When a 125 A switch opens at up to 1,000 V, an arc burns between a fixed contact and the end of a moving blade. Three of these plates stand in each gap to draw the arc in, divide it and cool it.

- Radii are from the rotor axis, z from the pole's middle. The arc starts at z = 6.8. The blade sweeps up to radius 25.5.
- Other parts begin at radius 31.9. A partition's face is at z = 0.5 and the housing's wall at z = 15.5.
- On that wall stands a curved plastic comb at radius 29, 1.8 mm thick and 5 mm high. Its slits are 0.92 mm wide and 2.6 mm deep, 6 degrees apart. The plate must stay in its slit without further parts while the housing is closed.
- Air is hot, sooty and damp by turns.
- Yearly need: 480,000.

An arc is pulled towards magnetic steel, so the plate is plain DC01, blanked from 1 mm strip. At 480,000 a year it should be one flat blank with no bends. Zinc plating keeps rust away.

- **Place:** the plate covers radius 26.5 to 31.5, which leaves about 0.9 mm to the passing blade. It reaches from z = 0.6 to 15.45, almost the whole width of the chamber, so the arc can't easily pass round it.
- **Notch:** a V about 2 mm deep faces the blade at z = 6.8. The field draws the arc into it, off the contacts.
- **Spacing:** at 6 degrees the plates leave 2 mm of air between them.
- **Hold:** 1 mm of steel in a 0.92 mm slit is a press fit. A slot in the plate's end, 1.7 to 1.8 mm wide, also straddles the comb and fixes the plate's radius.

The outer corner beside the partition is cut off at an angle.

CAD program (OpenSCAD, mm):

```openscad
// Splitter plate.
// Notched arc plate, pressed onto a comb of the shell; X is the radius from the rotor's axis,
// Y is the brief's z, from the pole's middle, and Z runs through the plate's thickness

$fn = 96;

WALL = 2;
HALF = 17.5;                    // half the width of a module
INNER = HALF - WALL;
KNIFE = 6.8;
SPLITTER_T = 1;
COMB_R = 29;
COMB_T = 1.8;

SPLITTER = [
    [-2.5, 0.6],
    [1.3, 0.6],
    [2.5, 1.8],
    [2.5, INNER - 0.05, 0.5],
    [COMB_T / 2, INNER - 0.05, 0.5],
    [COMB_T / 2 - 0.05, 13],
    [0.05 - COMB_T / 2, 13],
    [-COMB_T / 2, INNER - 0.05, 0.5],
    [-2.5, INNER - 0.05, 0.5],
    [-2.5, 11.3],
    [-0.3, KNIFE, 1],
    [-2.5, 2.3]
];

function xy(p) = [p[0], p[1]];
function unit(v) = v / norm(v);

// Arc of radius r that rounds the corner p between its neighbours a and b
function corner(a, p, b, r) =
    let (
        u = unit(a - p),
        v = unit(b - p),
        half = acos(u * v) / 2,
        c = p + unit(u + v) * r / sin(half),
        start = p + u * r / tan(half) - c,
        from = atan2(start[1], start[0]),
        sweep = sign(cross(-u, v)) * (180 - 2 * half),
        steps = ceil($fn / 4)
    )
    [for (i = [0 : steps])
        let (t = from + sweep * i / steps)
        c + r * [cos(t), sin(t)]];

// Draws a face through corners [x, y] or [x, y, radius]
module outline(points) {
    n = len(points);
    polygon([
        for (i = [0 : n - 1])
            let (p = points[i])
            each len(p) == 3
                ? corner(xy(points[(i + n - 1) % n]), xy(p), xy(points[(i + 1) % n]), p[2])
                : [p]
    ]);
}

module splitter() {
    translate([COMB_R, 0, 0])
        linear_extrude(height = SPLITTER_T)
            outline(SPLITTER);
}

splitter();
```
